Design the driven link between a servo and a passive knee, 88 mm apart, on a folding robot leg. Quantity: 100 a year.

Datum: hip axis at the link's inboard face, x toward the knee, z outboard; in mm.

- Hip: a 20 mm disc horn, face at z 2, with four M3 threads on a 14 circle and a 5.7 screw head in its centre.
- Knee, x 88: a pin with a 9.05 knurled root clamps the link between z 1 and z 4. A 15.8 collar fills z 0 to 1; the pin's 15.8 head and a cap fill z 4 to 6.5.
- The lower link, 12.5 wide, swings at z −2.1 to −8.1. It must be stopped when the links close to 22°.
- Two 2.6 cables follow the inboard face and must snap in with their plugs on.
- Loads: 2 N m about the hip at stall, with 1.7 N m of sideways bending.

Bending in two directions governs. I print the link solid in PETG, flat on its outboard face, so the layers run along it. The bar is 6.5 mm thick and tapers from 15 to 13 mm. In the bar at the hip end, 2 N m gives 8 MPa in its plane and 1.7 N m gives 16 MPa across it: 24 MPa together, against a yield near 45.

A pocket 20.2 mm wide and 2 mm deep centres the link on the horn. The four screw holes are drilled to 3.1 mm, since the screws drive in shear at 71 N each.

Both ends are 24 mm discs. The knee has 16 mm seats from both faces, leaving a 3 mm web with a reamed 9 mm hole. The pin head's seat prints over support and is spot-faced.

A solid prow 7 mm high has flanks at 22°, so the lower link lands flat on it. A band with a skew slit grips the cables.

The model, in FreeCAD:

```python
"""Rear upper link."""

import math
import FreeCAD as App
import Part
from FreeCAD import Vector

FRONT, REAR = 1, -1
UPPER_L = 88
STOP_ANGLE = 22  # between this link and the lower link on the crouch stop
M3_BORE = 6.2
M3_CLOSE = 3.1  # drilled: the hip screws drive their link in shear
LEAD_IN, EDGE = 0.3, 0.5
HORN_D = 20
HORN_CIRCLE = 14
UPPER_T, HORN_POCKET = 6.5, 2
HIP_BOSS_D = 24
KNEE_BOSS_D = 24
UPPER_W = (15, 13)  # at the hip, at the knee
LOWER_W = 12.5
BLEND_R = 14
KNEE_SEAT_D, COLLAR_SINK, CAP_T = 16, 1, 1  # seats in both faces of an upper link
PIN_HEAD_T = 1.5
KNEE_WEB = UPPER_T - COLLAR_SINK - PIN_HEAD_T - CAP_T  # what head and collar clamp
HEAD_Z = -COLLAR_SINK - KNEE_WEB  # the head's seat, from the joint face
ROOT_HOLE = 9  # reamed
STOP_FROM, STOP_TO, STOP_W, STOP_H = 20, 38, 12, 7  # from the knee
BAND_L, BAND_H, BAND_WALL, TUNNEL_W, TUNNEL_H = 13, 4.2, 2, 5, 1.9  # bands that pinch the two cables of the harness
BAND_SLIT, BAND_SKEW = 2.2, 6
UPPER_BAND = 30


def link_outline(length, first_d, second_d, widths):
    """Two round ends and the bar between them, blended."""
    start = Vector(0, widths[0] / 2, 0)
    along = (Vector(length, widths[1] / 2, 0) - start).normalize()
    out = Vector(-along.y, along.x, 0)

    def blend(centre, radius, side):
        """Three points of the blend arc, from the round end to the bar's upper edge."""
        offset = centre - start
        reach = radius + BLEND_R
        run = math.sqrt(reach**2 - (BLEND_R - offset.dot(out)) ** 2)
        on_bar = start + along * (offset.dot(along) + side * run)
        hub = on_bar + out * BLEND_R
        on_round = centre + (hub - centre) * (radius / reach)
        middle = hub + ((on_round + on_bar) * 0.5 - hub).normalize() * BLEND_R
        return on_round, middle, on_bar

    a = blend(Vector(0, 0, 0), first_d / 2, 1)
    b = blend(Vector(length, 0, 0), second_d / 2, -1)
    c, d = [[Vector(p.x, -p.y, 0) for p in arc] for arc in (a, b)]
    curves = [
        Part.Arc(*a),
        Part.LineSegment(a[2], b[2]),
        Part.Arc(*b),
        Part.Arc(b[0], Vector(length + second_d / 2, 0, 0), d[0]),
        Part.Arc(*d),
        Part.LineSegment(d[2], c[2]),
        Part.Arc(*c),
        Part.Arc(c[0], Vector(-first_d / 2, 0, 0), a[0]),
    ]
    return Part.Face(Part.Wire([curve.toShape() for curve in curves]))


def band(x, z, way):
    """A bridge on a link's inboard face that grips the harness. Its cables snap in through a skew slit, which a straight cable can't leave."""
    w, gable = TUNNEL_W / 2, (TUNNEL_W - BAND_SLIT) / 2
    width = TUNNEL_W + 2 * BAND_WALL
    bridge = Part.makeBox(BAND_L, width, BAND_H, Vector(-BAND_L / 2, -width / 2, 0))
    bridge = bridge.makeChamfer(EDGE, [e for e in bridge.Edges if e.CenterOfMass.z > BAND_H - 1e-3 and e.BoundBox.XLength > 1])
    profile = [(-w, 0), (w, 0), (w, TUNNEL_H), (w - gable, TUNNEL_H + gable), (gable - w, TUNNEL_H + gable), (-w, TUNNEL_H), (-w, 0)]
    tunnel = Part.Face(Part.makePolygon([Vector(-BAND_L / 2, y, h) for y, h in profile])).extrude(Vector(BAND_L, 0, 0))
    slit = Part.makeBox(2 * BAND_L, BAND_SLIT, BAND_H, Vector(-BAND_L, -BAND_SLIT / 2, 0))
    slit.rotate(Vector(0, 0, 0), Vector(0, 0, 1), BAND_SKEW)
    bridge = bridge.cut(tunnel).cut(slit)
    place = App.Placement(Vector(x, 0, z), App.Rotation(Vector(1, 0, 0), 90 - way * 90))
    return bridge.transformed(place.toMatrix())


def crouch_stop():
    """A solid prow on the rear upper link's inboard face. The lower link's edge lands flat on one flank."""
    a, w = math.radians(STOP_ANGLE), STOP_W / 2
    nose, shoulder = (STOP_FROM * math.sin(a) - LOWER_W / 2) / math.cos(a), (w * math.cos(a) + LOWER_W / 2) / math.sin(a)
    flank = [(UPPER_L - STOP_TO, w), (UPPER_L - shoulder, w), (UPPER_L - STOP_FROM, nose)]
    points = [Vector(x, -y, 0) for x, y in flank] + [Vector(x, y, 0) for x, y in flank[::-1]]
    stop = Part.Face(Part.makePolygon(points + points[:1])).extrude(Vector(0, 0, -STOP_H))
    low = [e for e in stop.Edges if abs(e.CenterOfMass.z + STOP_H) < 1e-3]
    return stop.makeChamfer(STOP_H / 2, [min(low, key=lambda e: e.CenterOfMass.x)])  # the harness runs down here


def knee_faces(end):
    """On an upper link's knee axis, z out of the link: the joint face, toward the lower link, and the back."""
    outboard = App.Placement(Vector(UPPER_L, 0, UPPER_T), App.Rotation())
    inboard = App.Placement(Vector(UPPER_L, 0, 0), App.Rotation(Vector(1, 0, 0), 180))
    return (outboard, inboard) if end == FRONT else (inboard, outboard)


end = REAR

link = link_outline(UPPER_L, HIP_BOSS_D, KNEE_BOSS_D, UPPER_W).extrude(Vector(0, 0, UPPER_T))
link = link.makeChamfer(EDGE, [e for e in link.Edges if e.BoundBox.ZLength < 1])

horn_r = HORN_D / 2 + 0.1
link = link.cut(Part.makeCylinder(horn_r, HORN_POCKET))  # pilot on the horn
link = link.cut(Part.makeCone(horn_r + LEAD_IN, horn_r, LEAD_IN))
link = link.cut(Part.makeCylinder(M3_BORE / 2, UPPER_T + 2, Vector(0, 0, -1)))
for i in range(4):
    angle = math.radians(90 * i)
    centre = Vector(HORN_CIRCLE / 2 * math.cos(angle), HORN_CIRCLE / 2 * math.sin(angle), -1)
    link = link.cut(Part.makeCylinder(M3_CLOSE / 2, UPPER_T + 2, centre))

joint, back = knee_faces(end)
collar_seat = Part.makeCylinder(KNEE_SEAT_D / 2, COLLAR_SINK, Vector(0, 0, -COLLAR_SINK))
link = link.cut(collar_seat.transformed(joint.toMatrix()))  # for the knee's collar
head_seat = Part.makeCylinder(KNEE_SEAT_D / 2, CAP_T + PIN_HEAD_T, Vector(0, 0, -CAP_T - PIN_HEAD_T))
link = link.cut(head_seat.transformed(back.toMatrix()))  # for the knee pin's head and its cap
root_hole = Part.makeCylinder(ROOT_HOLE / 2, KNEE_WEB, Vector(0, 0, HEAD_Z))
link = link.cut(root_hole.transformed(joint.toMatrix()))
countersink = Part.makeCone(ROOT_HOLE / 2 + LEAD_IN, ROOT_HOLE / 2, LEAD_IN, Vector(0, 0, HEAD_Z))
link = link.cut(countersink.transformed(joint.toMatrix()))

if end == REAR:
    link = link.fuse([band(UPPER_BAND, 0, -1), crouch_stop()])

result = link.removeSplitter()
Part.show(result)
```
